This part screws a pressure gauge into a G1/4 port, leads water or air at up to 1.6 MPa to a curved sensing tube, and carries all other parts; 200,000 are needed a year. Measured forward from the sealing face, the thread's shoulder is at 13 mm, then come 14 mm spanner flats, the case seat at 21.7 mm (two M3 at x ±4.5, y -15), the movement seat at 30.9 mm (two M1.6 at x ±4.5, y -10) and the dial seat at 40.7 mm (two M1.6 at x ±4.5, y -15), while a 5 x 2 mm spigot points backward. The tube, 8.5 mm wide axially and 2.4 mm thick, ends at x -5.0, y -19.5, 27.7 mm forward, and leaves at 160 degrees from x; leaks must escape round the flats, and the movement's central pivot needs backing against a 120 N push.

The seats' screws all lie below the axis, so the part is an L: a stem and a 16 mm wide block. From rectangular bar about two thirds would become chips, so at this volume it is hot forged in brass CW617N, then turned, milled and drilled. The forging has 3 degrees of draft, radii of 1 and 2 mm, and 1.2 mm of stock on stem and seats.

A 3 mm bore meets a 2.5 mm cross drilling from below, whose mouth is countersunk for a soldered brass plug, and a 1.2 mm port leads on to the tube. The drilling runs between the M3 threads with 1.75 mm of wall on each side. The tube's oval pocket leaves 0.1 mm all round for solder. Beside and above the flats the block is cut back 0.8 mm from the case seat, so that a leak can reach the opening. The movement seat extends across the axis to take the push, with a 2 mm relief for the pivot's end.

CAD program (FreeCAD, mm):

```python
"""Socket. z runs forward, with the sealing face at z = -20.2; seen from the front, x is right and y is up."""

import math

import FreeCAD as App
import Part
from FreeCAD import Vector

CASE_D = 52
CASE_H = 25.5
SHELL_T = 0.5
RECESS_DEPTH = 1
SEAT_Z = RECESS_DEPTH + SHELL_T
SCREWS = [(-4.5, -15), (4.5, -15)]  # case screws from behind, dial screws from the front
CASE_SCREW_D = 3
SMALL_SCREW_D = 1.6
SQUARE = 14
SQUARE_R = 0.3
SHOULDER_Z = -7.2
CORNER_ANGLE = 20
VENT_H, VENT_R = 0.8, 6.5  # the block stands clear of the case on three sides of the square, so that a leak blows out at the back
THREAD_D = 13.157
STEM_L = 13
NECK_D, NECK_L, NOSE_D, NOSE_L, SEAL_D = 11.2, 2, 10.2, 2, 9.5
SPIGOT_D, SPIGOT_L, BORE_D = 5, 2, 3
SEAL_Z = SHOULDER_Z - STEM_L
INLET_Z = SEAL_Z - SPIGOT_L
BLOCK_W, BLOCK_TOP, BLOCK_BOTTOM, WEB_Z, DRAFT, FORGED_R = 16, 1.8, -24, 6, 3, 2
CHIN_Y, CHIN_Z, FORGING_STOCK = -18.5, 13, 1.2  # the block narrows in front of the tube
STEP_Y, LAND_Z, DIAL_Z = -12.8, 10.7, 20.5  # lands for the movement and the dial
PLATE_SCREWS = [(-4.5, -10), (4.5, -10)]
PIVOT_RELIEF = (2, 0.8)  # the land backs the rear plate round the pinion's pivot while the pointer is pressed on
CASE_TAP, SMALL_TAP = (2.5, 5.5, 7), (1.3, 4.1, 4.7)  # core drill, thread depth, hole depth
PASSAGE_D = 2.5
PASSAGE_Z = 5.5
BORE_END = 6
PLUG_SEAT = 3.6
PORT_D, PORT_L = 1.2, 4.3  # drilled on from the pocket's floor, in line with the tube's bore
TUBE_R = 20
TUBE_W = 8.5
TUBE_H = 2.4
TUBE_Z = 7.5
ROOT_ANGLE = 250
ROOT_L = 2
SOLDER_GAP = 0.1


def polar(radius, angle):
    return Vector(radius * math.cos(math.radians(angle)), radius * math.sin(math.radians(angle)), 0)


ROOT_AT = polar(TUBE_R, ROOT_ANGLE) + polar(ROOT_L, ROOT_ANGLE + 90)
STEM = [(SPIGOT_D - 1, INLET_Z), (SPIGOT_D, INLET_Z + 0.5), (SPIGOT_D, SEAL_Z), (SEAL_D, SEAL_Z), (NOSE_D, SEAL_Z + 0.35),
        (NOSE_D, SEAL_Z + NOSE_L), (THREAD_D, SEAL_Z + NOSE_L + 1.2), (THREAD_D, SHOULDER_Z - NECK_L - 1),
        (NECK_D, SHOULDER_Z - NECK_L), (NECK_D, SHOULDER_Z), (SQUARE - 0.4, SHOULDER_Z),
        (SQUARE + 9.6, SHOULDER_Z + 5 * math.tan(math.radians(CORNER_ANGLE)))]


def rounded(corners, z=0, inset=0):
    """A closed wire at height z round counterclockwise corners (x, y, radius), moved inwards by inset."""
    arcs = []
    for (ax, ay, _), (bx, by, radius), (cx, cy, _) in zip(corners[-1:] + corners[:-1], corners, corners[1:] + corners[:1]):
        before = Vector(ay - by, bx - ax, 0).normalize()  # inward normals of the two sides
        after = Vector(by - cy, cx - bx, 0).normalize()
        turn = 1 if before.cross(after).z > 0 else -1
        middle = before + after
        centre = Vector(bx, by, z) + middle * (turn * radius / (1 + before.dot(after)))
        middle.normalize()
        reach = inset - turn * radius
        arcs.append([centre + before * reach, centre + middle * reach, centre + after * reach])
    edges = []
    for arc, following in zip(arcs, arcs[1:] + arcs[:1]):
        if (arc[2] - arc[0]).Length > 1e-6:
            edges.append(Part.Arc(*arc).toShape())
        edges.append(Part.LineSegment(arc[2], following[0]).toShape())
    return Part.Wire(edges)


def drafted(corners, height, angle):
    """A solid on rounded corners whose sides lean inwards by angle: flat walls, with cones at the corners."""
    bottom = rounded(corners)
    top = rounded(corners, height, height * math.tan(math.radians(angle)))
    faces = [Part.Face(bottom), Part.Face(top)]
    for low, high in zip(bottom.Edges, top.Edges):
        a, b = low.valueAt(low.FirstParameter), low.valueAt(low.LastParameter)
        c, d = high.valueAt(high.LastParameter), high.valueAt(high.FirstParameter)
        if isinstance(low.Curve, Part.Circle):
            sweep = math.degrees(low.LastParameter - low.FirstParameter)
            faces.append(Part.makeLine(a, d).revolve(low.Curve.Center, low.Curve.Axis, sweep))
        else:
            faces.append(Part.Face(Part.makePolygon([a, b, c, d, a])))
    return Part.makeSolid(Part.makeShell(faces))


def revolved(profile):
    """The solid of revolution about Z of a closed profile (radius, z)."""
    points = [Vector(r, 0, z) for r, z in profile]
    face = Part.Face(Part.makePolygon(points + points[:1]))
    return face.revolve(Vector(0, 0, 0), Vector(0, 0, 1), 360)


def socket_forging(stock=FORGING_STOCK):
    """The L-shaped forging, parted on x = 0, with stock on the stem and on both faces of the block."""
    half, back, front, shoulder = SQUARE / 2 + stock, SEAT_Z - stock, DIAL_Z + stock, SHOULDER_Z - stock
    side = [(half, shoulder), (half, WEB_Z), (BLOCK_TOP + 2, WEB_Z), (BLOCK_TOP, LAND_Z + stock), (STEP_Y + stock, LAND_Z + stock),
            (STEP_Y + stock, front), (CHIN_Y, front), (CHIN_Y, CHIN_Z + 1), (BLOCK_BOTTOM, CHIN_Z), (BLOCK_BOTTOM, back),
            (-half, back), (-half, shoulder)]
    width = BLOCK_W / 2
    block = drafted([(y, z, FORGED_R) for y, z in side], width, DRAFT)
    block = block.makeFillet(FORGED_R / 2, [e for e in block.Edges if abs(e.CenterOfMass.z - width) < 1e-3])
    block = block.fuse(block.mirror(Vector(0, 0, 0), Vector(0, 0, 1)))
    block.Placement = App.Placement(Vector(0, 0, 0), App.Rotation(Vector(1, 1, 1), 120))  # x, y, z to y, z, x

    rim_z = INLET_Z - stock + 0.5
    stem = revolved([(0, INLET_Z - stock), (THREAD_D / 2 + stock, rim_z), (THREAD_D / 2 + stock, 0), (0, 0)])
    stem = stem.makeFillet(FORGED_R, [e for e in stem.Edges if abs(e.CenterOfMass.z - rim_z) < 1e-3])
    return block.fuse(stem).removeSplitter()


def drilled(diameter, depth, thread=0, thread_depth=0):
    """A blind hole along -z that ends in the drill's point, with its thread at the major diameter."""
    profile = [(0, 0), (0, -depth - 0.3 * diameter), (diameter / 2, -depth)]
    if thread:
        profile += [(diameter / 2, -thread_depth), (thread / 2, -thread_depth), (thread / 2, 0)]
    else:
        profile += [(diameter / 2, 0)]
    return revolved(profile)


case_hole = drilled(CASE_TAP[0], CASE_TAP[2], CASE_SCREW_D, CASE_TAP[1])
small_hole = drilled(SMALL_TAP[0], SMALL_TAP[2], SMALL_SCREW_D, SMALL_TAP[1])

socket = socket_forging()

# stem
socket = socket.cut(revolved([(d / 2, z) for d, z in STEM] + [(STEM[-1][0] / 2, INLET_Z - 3), (0, INLET_Z - 3), (0, INLET_Z)]))

# spanner square and seat for the case
h = SQUARE / 2
square = Part.Face(rounded([(-h, -h, SQUARE_R), (h, -h, SQUARE_R), (h, h, SQUARE_R), (-h, h, SQUARE_R)], SHOULDER_Z))
square = square.extrude(Vector(0, 0, SEAT_Z - SHOULDER_Z))
seat = Part.makeCylinder(CASE_D / 2, SEAT_Z - SHOULDER_Z, Vector(0, 0, SHOULDER_Z))
socket = socket.cut(seat.cut(square))

vent_y = -h - VENT_R
vent = Part.Face(rounded([(-CASE_D / 2, vent_y, 0), (-h, vent_y, VENT_R), (-h, h, SQUARE_R), (h, h, SQUARE_R), (h, vent_y, VENT_R),
                          (CASE_D / 2, vent_y, 0), (CASE_D / 2, vent_y + CASE_D, 0), (-CASE_D / 2, vent_y + CASE_D, 0)], SEAT_Z))
socket = socket.cut(vent.extrude(Vector(0, 0, VENT_H)))

# land for the dial
socket = socket.cut(Part.makeBox(CASE_D, CASE_D, CASE_H, Vector(-CASE_D / 2, -CASE_D / 2, DIAL_Z)))
# land for the movement
socket = socket.cut(Part.makeBox(CASE_D, CASE_D, CASE_H, Vector(-CASE_D / 2, STEP_Y, LAND_Z)))

# pocket for the tube
outward = polar(1, ROOT_ANGLE - 90)
middle = ROOT_AT + Vector(0, 0, TUBE_Z)
across = polar(TUBE_H / 2 + SOLDER_GAP, ROOT_ANGLE)
up = Vector(0, 0, (TUBE_W - TUBE_H) / 2)
tip = Vector(0, 0, TUBE_W / 2 + SOLDER_GAP)
slot = Part.Wire([Part.LineSegment(middle - across - up, middle - across + up).toShape(),
                  Part.Arc(middle - across + up, middle + tip, middle + across + up).toShape(),
                  Part.LineSegment(middle + across + up, middle + across - up).toShape(),
                  Part.Arc(middle + across - up, middle - tip, middle - across - up).toShape()])
socket = socket.cut(Part.Face(slot).extrude(outward * (2 * ROOT_L)))

# inlet
inlet = drilled(BORE_D, BORE_END - INLET_Z)
inlet.Placement = App.Placement(Vector(0, 0, INLET_Z), App.Rotation(Vector(1, 1, 0), 180))
socket = socket.cut(inlet)

for mouth, direction, diameter, depth in [
        (Vector(0, BLOCK_BOTTOM - 1, PASSAGE_Z), Vector(0, -1, 0), PASSAGE_D, 1 - BLOCK_BOTTOM),  # cross drilling
        (ROOT_AT + Vector(0, 0, PASSAGE_Z), outward, PORT_D, PORT_L),  # port
        (Vector(0, 0, LAND_Z), Vector(0, 0, 1), *PIVOT_RELIEF)]:
    hole = drilled(diameter, depth)
    hole.Placement = App.Placement(mouth, App.Rotation(Vector(0, 0, 1), direction))
    socket = socket.cut(hole)

# seat for the plug
seat_r = PLUG_SEAT / 2 + 1
socket = socket.cut(Part.makeCone(seat_r, 0, seat_r, Vector(0, BLOCK_BOTTOM - 1, PASSAGE_Z), Vector(0, 1, 0)))

case_hole.rotate(Vector(0, 0, 0), Vector(1, 0, 0), 180)
for x, y in SCREWS:
    socket = socket.cut(case_hole.translated(Vector(x, y, SEAT_Z)))
for x, y, z in [(x, y, DIAL_Z) for x, y in SCREWS] + [(x, y, LAND_Z) for x, y in PLATE_SCREWS]:
    socket = socket.cut(small_hole.translated(Vector(x, y, z)))

result = socket.removeSplitter()
Part.show(result)
```
